A flat-bottomed puck antenna, 110 mm across, has to sit watertight on the curved front roof of a small patrol car. The roof is 4 mm ABS with a 20.2 mm hole. Around that hole's centre it is convex, and 55 mm out it has fallen away by up to about 1.6 mm, more lengthwise than across.

The antenna's M20 x 1 shank is 24 mm long and goes through the hole to a nut 4 mm high inside. In its underside is a groove 2 mm deep, with a foam ring of 98 mm outside and 84 mm inside diameter and 3 mm thickness, which needs a flat face to seal on. Design what goes between roof and antenna, for sun and rain, 60 a year.

Foam squeezed from 3 to 2 mm can't also make up for a roof that drops away by as much as 1.3 mm under the ring. So the pad takes up the curve: its underside copies the roof and is bonded to it all over, and its top is one flat face for the seal.

It is at least 2.5 mm thick, at the middle, and grows toward the rim as the roof falls. That keeps it short enough for the shank: 24 - 2.5 - 4 leaves about 17 mm inside for the nut. The outside is 112 mm, 1 mm beyond the antenna all round. The hole matches the roof's 20.2 mm.

Every point of the underside differs in height, which costs nothing in a printed part, while a mould for 60 a year would never pay. PA12 in black stays unpainted.

CAD program (FreeCAD, mm):

```python
"""Front antenna pad, drawn where it sits on the car.

x runs to the tail from midway between the axles, y to the car's right, and z up from the ground.
The roof's hole is centred near (-481, 0, 1045), and the pad's flat top leans forward by 17 degrees.
"""

import math
import FreeCAD as App
import Part
from FreeCAD import Vector

AXLE_Z = 225
SIDE_ROWS = [(0, 499), (400, 499), (520, 499), (700, 489), (850, 464), (1000, 423), (1150, 368)]  # z, half width
PLAN_ROWS = [(-900, 92), (-600, 40), (-300, 10), (0, 0), (300, 9), (600, 44), (900, 105)]  # x, how far the side draws in
ROOF_ROWS = [(-700, 962), (-480, 1045), (-250, 1096), (0, 1108), (250, 1095), (400, 1068), (520, 1019), (650, 921), (760, 820)]  # x, z
NOSE_ROWS = [(100, -950, 0), (240, -956, 2), (340, -936, 7), (440, -870, 18), (600, -765, 40), (740, -700, 58),
             (830, -652, 53), (930, -622, 44), (1050, -606, 38)]  # z, x, bow
TAIL_ROWS = [(100, 830), (260, 872), (370, 876), (495, 836), (618, 762), (740, 682), (850, 600)]  # z, x
BROW_ROWS = [(740, 610), (790, 660), (825, 686), (855, 692), (950, 684)]  # z, x
BOW_Y = 300  # bows, corners and crowns are the fall at this distance from the middle
ROOF_CROWN, TAIL_BOW, TAIL_CORNER, BROW_BOW, BROW_CORNER = 15, 18, 7, 18, 3
NOSE_ROUND, TAIL_ROUND, PEAK_ROUND, SHOULDER_ROUND, BROW_BLEND, LAND_ROUND = 270, 80, 66, 42, 40, 8
DECK_Z = 1085  # the flat under the turret
DECK_SWELL = 6  # carries the flat on under the turret's front wall
DISPLAY_LAND, TAIL_LAND = (580, 952, 37), (746, 615, 58)  # x and z of the middle, slope
FRONT_ARCH_X = -668
REAR_ARCH_X = 656
FRONT_WING_ROWS = [(-40, 268, 1), (0, 268, 1.15), (40, 268, 1), (90, 269, 0.85), (130, 300, 1.22), (170, 282, 1.3), (220, 270, 1.35)]  # angle, lip, flare
REAR_WING_ROWS = [(-40, 268, 0.05), (0, 268, 0.35), (40, 268, 0.55), (80, 270, 0.95), (120, 272, 1.6), (160, 272, 1.5), (220, 270, 1.4)]
FRONT_FACE, REAR_FACE = (532, -480, 0.08, 1400), (542, 580, 0.11, 1750)  # half width, where, lean, radius in plan
FRONT_CREST, REAR_CREST = (410, 0.5, 650), (405, 0.65, 1000)  # y, inward slope, fullness
CREST_ROUND, LIP_ROUND, FRONT_BLEND, REAR_BLEND = 60, 26, 85, 60
BOND = 0.1
NET_STEP = 1.1
ROOF_CENTRE = (0, 560)
ANTENNAS = [(-481, 0, 1044), (398, 0, 1068)]
ANTENNA_D = 110
ANTENNA_PAD = 2.5
SENSOR_HOLE = 20.2


def curve(rows, column=1):
    """A smooth curve through rows of (station, value, ...); it runs straight on past its ends."""
    us, vs = [r[0] for r in rows], [r[column] for r in rows]
    steps = [b - a for a, b in zip(us, us[1:])]
    rates = [(b - a) / h for a, b, h in zip(vs, vs[1:], steps)]
    slopes = [rates[0], *((p * k + q * h) / (h + k) for p, q, h, k in zip(rates, rates[1:], steps, steps[1:])), rates[-1]]

    def value(u):
        i = sum(station <= u for station in us) - 1
        if i < 0 or i == len(steps):
            i = max(i, 0)
            return vs[i] + slopes[i] * (u - us[i])
        t = (u - us[i]) / steps[i]
        return vs[i] + steps[i] * t * (rates[i] * t * (3 - 2 * t) + (1 - t) * (slopes[i] * (1 - t) - slopes[i + 1] * t))
    return value


def rounded(a, b, width):
    """Height over what lies behind both of two faces, their edge rounded off over that width."""
    return max(a, b) + max(1 - abs(a - b) / width, 0) ** 3 * width / 6


def blended(a, b, width):
    """Height over two bodies that are joined by a blend of that width."""
    return -rounded(-a, -b, width)


def ease(u, start, end):
    t = min(max((u - start) / (end - start), 0), 1)
    return t * t * (3 - 2 * t)


side_y, plan_in, roof_z, tail_x, brow_x = (curve(r) for r in (SIDE_ROWS, PLAN_ROWS, ROOF_ROWS, TAIL_ROWS, BROW_ROWS))
nose_x, nose_bow = curve(NOSE_ROWS), curve(NOSE_ROWS, 2)
front_wing = (curve(FRONT_WING_ROWS), curve(FRONT_WING_ROWS, 2), *FRONT_CREST)
rear_wing = (curve(REAR_WING_ROWS), curve(REAR_WING_ROWS, 2), *REAR_CREST)


def wing(out, y, up, face, lip, flare, crest, inward, fullness):
    """A wing, swept round its wheel: it flares from the lip of its face up to a crest, and falls from there toward the middle."""
    angle = 90 - math.degrees(math.atan2(out, up))
    r, slope = math.hypot(out, up) - lip(angle), flare(angle)
    rise = lambda depth: slope * depth * (1 - depth / fullness)
    outer = (r - rise(min(face - y, 250))) / math.hypot(1, slope)
    inner = (r - rise(face - crest) + inward * (crest - y)) / math.hypot(1, inward)
    return rounded(rounded(outer, inner, CREST_ROUND), y - face, LIP_ROUND)


def wing_face(x, z, width, widest_x, lean, radius):
    return width + lean * (z - AXLE_Z) - (x - widest_x) ** 2 / (2 * radius)


def over(x, z, land):
    x0, z0, angle = land
    return (x - x0) * math.sin(math.radians(angle)) + (z - z0) * math.cos(math.radians(angle))


def body_form(x, y, z):
    """Height of a point over the body: a cabin of side, nose, tail, brow and roof, with three flat lands and four wings."""
    y = abs(y)
    bow = (y / BOW_Y) ** 2
    tail = rounded(x - tail_x(z) + TAIL_BOW * bow + TAIL_CORNER * bow ** 3, 1.2 * over(x, z, TAIL_LAND), LAND_ROUND)
    tail = blended(tail, x - brow_x(z) + BROW_BOW * bow + BROW_CORNER * bow ** 3, BROW_BLEND)
    cabin = rounded(y - side_y(z) + plan_in(x), nose_x(z) + nose_bow(z) * bow - x, NOSE_ROUND)
    cabin = rounded(cabin, 0.8 * tail, TAIL_ROUND)
    land = 1.25 * over(x, z, DISPLAY_LAND)
    swell = DECK_SWELL * ease(x, -420, -320) * ease(x, -150, -270) * ease(y, 245, 170) if -420 < x < -150 else 0
    roof = rounded(z - roof_z(x) - swell + ROOF_CROWN * bow, land - LAND_ROUND, LAND_ROUND)
    cabin = rounded(rounded(cabin, rounded(roof, z - DECK_Z, LAND_ROUND), PEAK_ROUND + SHOULDER_ROUND * bow), land, LAND_ROUND)
    if x < 0:
        return blended(cabin, wing(FRONT_ARCH_X - x, y, z - AXLE_Z, wing_face(x, z, *FRONT_FACE), *front_wing), FRONT_BLEND)
    return blended(cabin, wing(x - REAR_ARCH_X, y, z - AXLE_Z, wing_face(x, z, *REAR_FACE), *rear_wing), REAR_BLEND)


def normal(form, x, y, z):
    here = form(x, y, z)
    return Vector(form(x + 0.001, y, z) - here, form(x, y + 0.001, z) - here, form(x, y, z + 0.001) - here).normalize()


def meet(form, start, way, reach=100.0):
    """How far along a ray from inside a form its surface lies."""
    height = lambda t: form(start[0] + way[0] * t, start[1] + way[1] * t, start[2] + way[2] * t)
    for _ in range(60):
        here = height(reach)
        if abs(here) < 1e-4:
            break
        reach -= max(min(here / max(100 * (height(reach + 0.01) - here), 0.15), 40), -40)
    return reach


def fan(form, centre, angles, spread, step=NET_STEP):
    """Points and normals of sections that fan out about a crosswise axis."""
    between = lambda a, b: [math.radians(k * step) for k in range(round(a / step), round(b / step) + 1)]
    start = (centre[0], 0, centre[1])
    rows = []
    for a in between(*angles):
        reach, row = 100.0, []
        for b in between(*spread):
            way = (math.cos(a) * math.cos(b), math.sin(b), math.sin(a) * math.cos(b))
            reach = meet(form, start, way, reach)
            point = [s + w * reach for s, w in zip(start, way)]
            row.append((Vector(*point), normal(form, *point)))
        rows.append(row)
    return rows


def spline(points):
    c = Part.BSplineCurve()
    c.interpolate(Points=points, Parameters=[float(k) for k in range(len(points))])
    return c.toShape()


def skin(rows, height):
    """The face at a height over a form."""
    wires = [Part.Wire([spline([p + n * height for p, n in row])]) for row in rows]
    return Part.makeLoft(wires, False, False).Faces[0]


def seat(form, near, height, d):
    """The middle and normal of the plane on which a flat round foot lies, at a height over the form."""
    point = Vector(*near)
    for _ in range(3):
        n = normal(form, *point)
        point = point + n * meet(form, point, n, 0.0)
    across = Vector(0, 0, 1).cross(n).normalize()
    along = n.cross(across)
    rim = [point + across * (d / 2 * math.cos(k * math.pi / 8)) + along * (d / 2 * math.sin(k * math.pi / 8)) for k in range(16)]
    rise = max(meet(form, p, n, 0.0) for p in [point, *rim])
    return point + n * (height + rise + BOND / 2), n


top, up = seat(body_form, ANTENNAS[0], ANTENNA_PAD, ANTENNA_D)
angles = (128, 142)

base = top - up * 8
pad = Part.makeCylinder((ANTENNA_D + 2) / 2, 8, base, up)
pad = pad.cut(Part.makeCylinder(SENSOR_HOLE / 2, 10, top - up * 9, up))
body = skin(fan(body_form, ROOF_CENTRE, angles, (-8, 8)), BOND / 2).extrude(up * -20)
pad = pad.cut(body)

result = pad
Part.show(result)
```
